The last gear of a small robot's wheel drive turns the wheel's steel shaft and also passes on the shaft's outward thrust. From the face of an E-clip on that shaft (z = 0), the shaft is 3.95 mm across, with a 4.1 mm knurl from z 4.8 to 10.3, and the gear has to come on from the far end, over the plain part. It meshes at 16 mm centres with a 12-tooth acetal pinion of module 0.8, shifted +0.25, which spans z 5.5 to 10.8; below that pinion a larger gear comes within 6.6 mm of the shaft's axis. A housing ring, 8.4 to 10.6 mm across, faces it at z 11. The ratio is 12:28, in grease; a forced wheel gives 0.32 N m, and 100,000 are needed a year.

The pinion is acetal, so I mould this gear in PA6: the unlike pair wears less than acetal on itself. It has 28 teeth of module 0.8, shifted −0.25 to keep the 16 mm centres, and is 4.8 mm wide. At 0.32 N m the teeth carry 0.32 / 0.0112 = 29 N.

A slim hub, 7.6 mm across at its end, reaches down to the clip and passes the larger gear beside it. The bore does two jobs. Its 4.0 mm seat slips over the 3.95 mm journal and then bites on the 4.1 mm knurl. Below the seat it opens to 4.2 mm, with a 1 mm funnel that leads the knurl in.

One side is cored to a 2.4 mm web, so that no thick ring of nylon shrinks and pulls the teeth out of round. The other side stays flat and runs 0.2 mm from the housing's ring.

The model, in CadQuery:

```python
"""Output gear. z = 0 is the split of the housing; the face of the E-clip lies at z = -0.8."""

from math import acos, cos, pi, radians, sin, tan
import cadquery as cq

DRAFT, LEAD_IN = 0.6, 0.3  # of bosses, ribs and inner walls; chamfer of seats
CASE_H = 12.5
COVER_H = 9.6
COARSE = 0.8
OUTPUT_TEETH = 28
SHIFT, BACKLASH, END_PLAY = 0.25, 0.06, 0.2
OUTPUT_Z = 5.2
OUTPUT_W = 4.8
SHAFT_BAR = 4.1
KNURL_FROM = 4
FUNNEL_L = 1  # leads the knurl into the output gear's seat
BUSH_D = 8
BUSH_L = 8
BUSH_FLANGE_T = 2
GRIP = 0.1
CLIP_T = 0.6
INNER_BUSH_Z = BUSH_L - BUSH_FLANGE_T - COVER_H
GEAR_TOP = OUTPUT_Z + OUTPUT_W
SHAFT_GROOVE = INNER_BUSH_Z + BUSH_FLANGE_T + END_PLAY  # its E-clip holds the shaft both ways: inward on the inner bush, outward through the gear on the case's thrust ring
GEAR_STOP = SHAFT_GROOVE + CLIP_T  # the output gear is pressed home against that clip, from the wheel's end


def cone(d_start, d_end, start, end):
    """A cone about Z, from one diameter and height to another."""
    return cq.Workplane(
        obj=cq.Solid.makeCone(d_start / 2, d_end / 2, abs(end - start), cq.Vector(0, 0, start), cq.Vector(0, 0, end - start))
    )


def taper(d, tip, root):
    """A drafted boss or core pin along Z: d across at its tip, and wider toward its root."""
    return cone(d, d + 2 * abs(root - tip) * tan(radians(DRAFT)), tip, root)


def gear_outline(plane, module, teeth, shift=0):
    """Involute teeth of 20 degrees, the first on +x."""
    pitch, pressure = module * teeth / 2, radians(20)
    base, root, tip = pitch * cos(pressure), pitch - (1.25 - shift) * module, pitch + (0.95 + shift) * module
    half = (module * (pi / 2 + 2 * shift * tan(pressure)) - BACKLASH) / (2 * pitch) + tan(pressure) - pressure

    def flank(r, tooth, side):
        roll = acos(min(base / r, 1))
        angle = 2 * pi * tooth / teeth + side * (half - tan(roll) + roll)
        return r * cos(angle), r * sin(angle)

    middle = (base + tip) / 2
    outline = plane.moveTo(*flank(root, 0, -1))
    for k in range(teeth):
        outline = (
            outline.lineTo(*flank(base, k, -1))
            .threePointArc(flank(middle, k, -1), flank(tip, k, -1))
            .lineTo(*flank(tip, k, 1))
            .threePointArc(flank(middle, k, 1), flank(base, k, 1))
            .lineTo(*flank(root, k, 1))
        )
        if k < teeth - 1:
            outline = outline.lineTo(*flank(root, k + 1, -1))
    return outline.close()


seat, clear, mouth = SHAFT_BAR - GRIP, SHAFT_BAR + 0.1, KNURL_FROM - FUNNEL_L
gear = gear_outline(cq.Workplane("XY", origin=(0, 0, OUTPUT_Z)), COARSE, OUTPUT_TEETH, -SHIFT).extrude(OUTPUT_W)
gear = gear.cut(taper(16, OUTPUT_Z + OUTPUT_W / 2, OUTPUT_Z))  # cored to a web
gear = gear.union(taper(BUSH_D - 0.4, GEAR_STOP, GEAR_TOP - 1))
gear = (
    gear.cut(cq.Workplane("XY", origin=(0, 0, KNURL_FROM)).circle(seat / 2).extrude(CASE_H - KNURL_FROM))
    .cut(taper(clear, mouth, -COVER_H))  # its seat slips over the journal
    .cut(cone(clear, seat, mouth, KNURL_FROM))
    .cut(cone(clear + 2 * LEAD_IN, clear - 2 * LEAD_IN, GEAR_STOP, GEAR_STOP + 2 * LEAD_IN))
)

result = gear
```
